On top of each column of a wafer grinder, a plate carries the ball screw's bearing and the feed motor. Datum: screw axis, z 0 on the column's top, y to the rear.
- Column: its front face is at y 10; M8 threads at x ±65, y 30 and 100.
- Bearing unit: stands on the plate, pilot 57 mm across and 30 mm long, four M6 screws on a 70 mm circle at 45°. The column is open below it.
- Motor stand: 100 mm square round the bearing, with M6 threads in its underside at x ±42, y ±42.
- Two upper stops hang under the plate by M6 studs at x ±34, y −20.
- A bellows cover, 300 mm wide, is glued under the front, from y −60 to 9.
- Cable ties: M6 at x ±105, y 95.
- Load: 2500 N upward on the screw while feeding, 5000 N at a stall.
- Greased, above the wet area.
- 240 a year.

The screw stands 10 mm in front of the column, so the plate has to reach forward and resist being prised up. I mill it from C45 steel, 20 mm thick, and blacken it.

At a stall 5000 N lifts it 30 mm ahead of the front screws. That is 150 N m over a section of 300 − 18 = 282 mm, so the stress is 6 x 150 / (0.282 x 0.02²), about 8 MPa. The thickness is there for stiffness and for the bearing's threads.

The bellows set the outline in front: 300 mm wide, reaching to y −62, so their flange is backed along the front and both sides. The bearing's seat is bored to 57.05 mm, which centres the screw in the plate within 0.05 mm. The plate itself can shift 0.5 mm on the column, as its holes for the M8 screws are 9 mm. So the nut is run up close to the bearing, where it lines up the screw, before these screws are tightened.

The motor stand covers its own screws' places, so these come from below. Their heads are sunk 7 mm, because the rear pair would otherwise stand on the column's top. The other M6 holes are tapped right through.

The model, in build123d:

```python
"""Feed plate. Here z 0 is the plate's top, 20 above the column's top."""

import math
from build123d import *

SLIP = 0.05  # play of a pilot
CLEAR = {3: 3.4, 4: 4.5, 5: 5.5, 6: 6.6, 8: 9, 10: 11, 12: 13.5, 16: 17.5}  # clearance holes
SPOT = {3: 6.5, 4: 8, 5: 10, 6: 11, 8: 15, 10: 18, 12: 20}  # counterbores
COLUMN_HALF = 150
BUFFER_X = 34
BUFFER_Y = 250
SCREW_Y = 270
FEED_PLATE_T = 20
FEED_PLATE_SCREWS = ((-65, 65), (300, 370))
STAND_SCREWS = 84
SUPPORT_PCD = 70
FEED_PLATE_Y = (-62, 115)
SUPPORT_PILOT = 57
FEED_ANCHOR = (105, 95)
ADD, CUT = Mode.ADD, Mode.SUBTRACT
UP = (0, 0, 1)
DOWN = (0, 0, -1)
ON_BASE = (Align.CENTER, Align.CENTER, Align.MIN)


def span(size, middle=0):
    return (middle - size / 2, middle + size / 2)


def length(limits):
    return abs(limits[1] - limits[0])


def polar(radius, angle, centre=(0, 0)):
    return (centre[0] + radius * math.cos(math.radians(angle)), centre[1] + radius * math.sin(math.radians(angle)))


def circle(pcd, count, z, start=0, centre=(0, 0)):
    """Points on a bolt circle."""
    return [(*polar(pcd / 2, start + 360 * k / count, centre), z) for k in range(count)]


def grid(xs, ys, zs):
    """Every point of the given rows; a single number is one row."""
    xs, ys, zs = (v if isinstance(v, (tuple, list)) else (v,) for v in (xs, ys, zs))
    return [(x, y, z) for x in xs for y in ys for z in zs]


def facing(at, way):
    return Location(Plane(origin=at, z_dir=way))


def slab(corners, limits, r=0, plane=Plane.XY, mode=ADD):
    """An outline with corners of radius r, extruded between two levels of a plane."""
    with BuildSketch(plane.offset(min(limits))) as outline:
        Polygon(*corners, align=None)
        if r:
            fillet(outline.vertices(), r)
    extrude(outline.sketch, length(limits), dir=plane.z_dir, mode=mode)


def plate(xs, ys, limits, r, plane=Plane.XY, mode=ADD):
    slab(box_corners(xs, ys), limits, r, plane, mode)


def disc(d, zs, mode=ADD, at=((0, 0),)):
    with Locations(*[(p[0], p[1], min(zs)) for p in at]):
        Cylinder(d / 2, length(zs), align=ON_BASE, mode=mode)


def drill(d, depth, places, along=DOWN, mode=CUT):
    with Locations(*[facing(p, along) for p in places]):
        Cylinder(d / 2, depth, align=ON_BASE, mode=mode)


def counterbore(size, sink, depth, places, along=DOWN):
    drill(CLEAR[size], depth, places, along)
    drill(SPOT[size], sink, places, along)


def box_corners(us, vs):
    return [(us[0], vs[0]), (us[1], vs[0]), (us[1], vs[1]), (us[0], vs[1])]


t = FEED_PLATE_T
with BuildPart() as part:
    plate(span(2 * COLUMN_HALF), FEED_PLATE_Y, (-t, 0), 6)
    disc(SUPPORT_PILOT + SLIP, (-t, 0), CUT)
    drill(6, t, circle(SUPPORT_PCD, 4, 0, 45) + grid(span(2 * FEED_ANCHOR[0]), FEED_ANCHOR[1], 0) + grid(span(2 * BUFFER_X), BUFFER_Y - SCREW_Y, 0))
    drill(CLEAR[8], t, grid(FEED_PLATE_SCREWS[0], [y - SCREW_Y for y in FEED_PLATE_SCREWS[1]], 0))
    counterbore(6, 7, t, grid(span(STAND_SCREWS), span(STAND_SCREWS), -t), UP)

result = part.part
```
